Lower shell of a flat blue lamp that slides on the bench into a tunnel under a gel tank. Origin: middle of the lit square, z from the bench.

The upper shell meets it at z = 8.5. There the outline is a frame, x = ±59 and y = ±61, joined to a switch box, x = -101 to the frame and y = ±45. The frame's leading corners, at +x, are tapered 3 mm over 8. The upper shell's 2 mm wall is rebated on its inner side for a lip, from 0.95 mm inside the outline and 1.3 mm high. The upper shell has pilot bosses for 2.2 x 6.5 mm tapping screws: at (55, ±55.5) and (-55, ±57), ending at z = 8.5, and at (-92, ±35), ending at z = 39. All are driven from below.

Inside go an LED board, underside at z = 8.5, holes at (±34.5, ±39), and a timer board, underside at z = 9.5, holes at (-76, 22) and (-76, -36). Both take the same screws from above. Rubber feet, 2 mm high, go underneath. Buffer will be spilled around it. 3,000 a year.

A shallow ABS tray with 2 mm walls, injection moulded and parted at the seam, carries both boards and every screw. Its underside is at z = 2, on the feet.

Six bosses, 5.4 mm across, set the boards' heights. Six hollow posts take the case screws from below. Each has a 5 mm well for the screw's head and a 1.5 mm seat at its top. The two posts in the switch box rise to z = 39, so the same short screw serves there as at the corners. The four corner posts are 7.2 mm across: at the two tapered corners, 7.6 mm posts would stand up to 0.13 mm proud of the outer wall and catch in the mould.

Spills decide the seam. A lip 0.95 mm thick stands 1.2 mm above it, inside the upper shell, so liquid running down the outside passes the joint. What still gets in leaves by two drains in the floor, one under the box and one under the lit square. Drains 2.5 mm wide would fail: surface tension holds nearly 12 mm of water over such a hole, and from the underside to the lip's top is only 7.7 mm, so a spill could stand up to the boards. These are 6 mm wide. They hold under 5 mm, counted from the underside, and the LED board is 6.5 mm above it.

The outline follows the upper shell, tapered corners included, so the closed lamp finds its way into the tunnel.

CAD program (build123d, mm):

```python
"""Lamp base."""

import math
from build123d import *

WALL, DRAFT, RIB_DRAFT = 2, 1, 0.5
SLOPE = math.tan(math.radians(DRAFT))
FOOT_H = 2  # rubber feet under tank and lamp
FLOOR_Z = FOOT_H + WALL
SEAM_Z = 8.5
LIP_T = 0.95
LIP_H = 1.2
DRAINS, DRAIN_D = [(-92, 0), (0, 0)], 6  # so wide that surface tension can't hold a spill up to the boards
FRAME_X = 59
FRAME_Y = 61
LAMP_R = 3
NOSE_L, NOSE_W = 8, 3  # tapered corners lead it into the tunnel
BOX_FRONT = -101
BOX_Y = 45
PILOT_D = 1.7
CLEAR_D = 2.5
SINK_D = 5
SEAT, SCREW_BOSS_D, PILOT_L = 1.5, 5.4, 5.4
CORNER_SCREWS = [(x, side * y) for x, y in ((55, 55.5), (-55, 57)) for side in (1, -1)]
CASE_POSTS = [(CORNER_SCREWS, SEAM_Z, 7.2), ([(-92, 35), (-92, -35)], 39, 9)]  # places, top, diameter: corner posts stay inside the tapered wall
LED_HOLES = [(x, y) for x in (-34.5, 34.5) for y in (-39, 39)]
TIMER_X = -76
TIMER_Z = 9.5
TIMER_HOLES = [(0, 22), (0, -36)]
CUT = Mode.SUBTRACT


def pad(x0, x1, y0, y1, z, r=0):
    """A level rectangle with round corners."""
    with BuildSketch(Plane.XY.offset(z)) as sketch:
        with Locations(((x0 + x1) / 2, (y0 + y1) / 2)):
            RectangleRounded(x1 - x0, y1 - y0, r) if r else Rectangle(x1 - x0, y1 - y0)
    return sketch.sketch


def discs(places, d, z):
    with BuildSketch(Plane.XY.offset(z)) as sketch:
        with Locations(*places):
            Circle(d / 2)
    return sketch.sketch


def drafted(outline, height, taper, r):
    """An extrusion that narrows upward; r rounds its far edges."""
    solid = extrude(outline, height, taper=taper, mode=Mode.PRIVATE)
    return solid.fillet(r, solid.faces().sort_by(Axis.Z)[-1].edges()) if r else solid


def extrude_up(outline, to, taper=DRAFT, mode=Mode.ADD, r=0):
    add(drafted(outline, to - outline.vertices()[0].Z, taper, r), mode=mode)


def extrude_down(outline, to, taper=DRAFT, mode=Mode.ADD, r=0):
    z = outline.vertices()[0].Z
    add(drafted(outline, z - to, taper, r).mirror(Plane.XY.offset(z)), mode=mode)


def frame_plan(inset, z, r=LAMP_R):
    """The flat part of the lamp."""
    side = [(-FRAME_X, FRAME_Y), (FRAME_X - NOSE_L, FRAME_Y), (FRAME_X, FRAME_Y - NOSE_W)]
    with BuildSketch(Plane.XY.offset(z)) as sketch:
        Polygon(*[(x, -y) for x, y in side], *side[::-1], align=None)
        fillet(sketch.vertices(), r)
        offset(amount=-inset)
    return sketch.sketch


def lamp_plan(inset, z):
    """Frame and switch box."""
    with BuildSketch(Plane.XY.offset(z)) as sketch:
        add([frame_plan(0, 0), pad(BOX_FRONT, 0, -BOX_Y, BOX_Y, 0, LAMP_R)])
        fillet([v for v in sketch.vertices() if math.dist((v.X, abs(v.Y)), (-FRAME_X, BOX_Y)) < 0.1], 5)
        offset(amount=-inset)
    return sketch.sketch


with BuildPart() as base:
    extrude_down(lamp_plan(0, SEAM_Z), FOOT_H, r=0.8)
    extrude_up(lamp_plan(WALL - LIP_T, SEAM_Z), SEAM_Z + LIP_H)
    extrude_down(lamp_plan(WALL, SEAM_Z + LIP_H), FLOOR_Z, mode=CUT, r=0.5)
    extrude(discs(DRAINS, DRAIN_D, FLOOR_Z), -WALL, mode=CUT)
    for places, top in ((LED_HOLES, SEAM_Z), ([(TIMER_X + x, y) for x, y in TIMER_HOLES], TIMER_Z)):
        extrude_up(discs(places, SCREW_BOSS_D, FLOOR_Z), top)
        extrude(discs(places, PILOT_D, top), -PILOT_L, mode=CUT)
    for places, top, d in CASE_POSTS:
        extrude_up(discs(places, d, FLOOR_Z), top, RIB_DRAFT)
        extrude_up(discs(places, SINK_D + (top - SEAM_Z) * SLOPE, FOOT_H), top - SEAT, RIB_DRAFT, CUT)
        extrude(discs(places, CLEAR_D, top), -SEAT, mode=CUT)

result = base.part
```
